We need the visible cap that anchors one end of a carrying strap and slides 10 mm, so that the strap can lie lower. Take the middle of the strap's exit as datum, on the housing's top face, with x pointing away from the strap.

The strap is 24.5 wide and 3.5 thick, has a 6.2 mm hole at x 6.5 and ends at x 12.8. The housing is 2.6 thick, with a 6.5 mm slot along x, from 3.25 to 29.25. Under it runs a keeper plate, 2.2 thick, with its top face 2.8 below the datum and two 3.3 mm holes, at x 6.5 and 16, for ST2.9 x 9.5 tapping screws from below. The housing's flat top ends at x 37.5, and the cap must stay on it when slid out.

An 80 N lift on the handle puts 40 N upward and 77 N along the strap at this end. The cap is handled daily and should look like metal. 60,000 a year.

A metal look at this volume suggests plated ABS: it moulds cleanly and takes plating well. The cap is 26 mm long, so after 10 mm of travel it ends at x 36, still on the flat top. It is a shell with 1.6 mm walls, open below, with a mouth 6 mm high for the strap.

Two 6 mm posts hang from the roof through the slot and end 2.8 mm below the housing's face. They rest on the keeper with 0.2 mm of play, so tightening the screws doesn't clamp the slide. The first post also passes through the strap's hole. Cored for its screw it keeps 24 mm², so 77 N shears it at 3.2 MPa. The strap's middle is 3.05 mm above the slot's, which bends the post by 235 N mm: 11 MPa on its 21 mm³, where ABS bears about 40. The second post stops the cap from turning.

A rib beside the first post reaches down to 3.3 mm, 0.2 mm into the strap's thickness. The leather lifts the cap by its 0.2 mm of play, though, so the rib keeps the strap down without a lasting bite, and the post alone takes the pull. The free end has 10 mm corners, and the top edge is rounded for the hand.

The posts' walls are 2 mm thick where they meet the 1.6 mm roof, and about 1 mm is the most that leaves no sink mark. Bright plating would show a dimple over each post, so the cap is plated satin, on which so shallow a mark hardly shows. The cap at the strap's other end and the button in it are meant to be polished, and wouldn't match, so their designer is asked for the same satin.

The part in OpenSCAD (millimetres):

```openscad
// Sliding cap, in ABS with satin plating, which hides the posts' shallow sink marks.

$fn = 96;
eps = 0.01;

// degrees; the last where the halves of a mould slide on each other
DRAFT = 1;
RIB_DRAFT = 0.5;
SHUT_OFF = 4;

ROOF = 2.6;
THIN = 1.6;
PILOT = 2.4;
BOSS = 6;
PLATEAU_Z = 59;
CAP_L = 26;
CAP_W = 28.5;
CAP_H = 8.5;
CAP_R = 10;
CAP_EDGE = 1.4;
MOUTH_H = 6;
SLIDE_POSTS = [6.5, 16];  // from the mouth of the sliding cap
SLIDER_Z = PLATEAU_Z - ROOF - 0.2;
STRAP_T = 3.5;

// Extrudes a convex outline from z0 to z1, narrowing on the way.
// It starts eps before z0, to overlap what it joins or opens.
module drafted(z0, z1, draft = DRAFT) {
    step = z1 > z0 ? eps : -eps;
    hull() {
        translate([0, 0, min(z0, z0 - step)])
            linear_extrude(eps) children();
        translate([0, 0, min(z1, z1 - step)])
            linear_extrude(eps)
                offset(delta = -abs(z1 - z0) * tan(draft)) children();
    }
}

// Round bosses or cored holes from z0 to z1, d across at z1 and wider at z0.
module posts(spots, d, z0, z1) {
    high = abs(z1 - z0);
    wide = d / 2 + high * tan(RIB_DRAFT);
    for (x = spots)
        translate([x, 0, min(z0, z1)])
            cylinder(h = high,
                     r1 = z1 > z0 ? wide : d / 2,
                     r2 = z1 > z0 ? d / 2 : wide);
}

// Holes left by drafted core pins, d across at the mouth.
module cored(spots, d, mouth, floor) {
    posts(spots, d - 2 * abs(floor - mouth) * tan(RIB_DRAFT), mouth - eps, floor);
}

// A drafted corner of the cap, of radius r at the bottom, with its top edge rounded.
module cap_corner(r) {
    steps = 24;
    arc_z = CAP_H - CAP_EDGE;
    arc_r = r - arc_z * tan(DRAFT) - CAP_EDGE / cos(DRAFT);
    rotate_extrude()
        polygon(concat(
            [[0, 0], [r, 0]],
            [for (i = [0:steps])
                let (a = DRAFT + (90 - DRAFT) * i / steps)
                [arc_r + CAP_EDGE * cos(a), arc_z + CAP_EDGE * sin(a)]],
            [[0, CAP_H]]
        ));
}

module cap_body() {
    mouth_r = CAP_EDGE + 0.4;
    hull()
        for (side = [-1, 1]) {
            translate([mouth_r, side * (CAP_W / 2 - mouth_r), 0])
                cap_corner(mouth_r);
            translate([CAP_L - CAP_R, side * (CAP_W / 2 - CAP_R), 0])
                cap_corner(CAP_R);
        }
}

module cavity_outline() {
    hull() {
        translate([THIN, -CAP_W / 2 + THIN])
            square([1, CAP_W - 2 * THIN]);
        for (side = [-1, 1])
            translate([CAP_L - CAP_R, side * (CAP_W / 2 - CAP_R)])
                circle(CAP_R - THIN);
    }
}

// Origin under the middle of the mouth that the strap leaves by.
module cap_blank() {
    difference() {
        cap_body();
        drafted(0, CAP_H - THIN)
            cavity_outline();
        drafted(0, MOUTH_H, SHUT_OFF)
            translate([-1, -CAP_W / 2 + THIN])
                square([THIN + 2, CAP_W - 2 * THIN]);
    }
}

// Keeps the strap down on the housing.
module strap_rib(x) {
    drafted(CAP_H - 1, STRAP_T - 0.2, RIB_DRAFT)
        translate([x, 0])
            square([1.1, CAP_W - 2 * THIN + 0.4], center = true);
}

difference() {
    union() {
        cap_blank();
        posts(SLIDE_POSTS, BOSS, CAP_H - 1, SLIDER_Z - PLATEAU_Z);
        strap_rib(SLIDE_POSTS[0] - 0.6);
    }
    cored(SLIDE_POSTS, PILOT, SLIDER_Z - PLATEAU_Z, CAP_H - THIN);
}
```
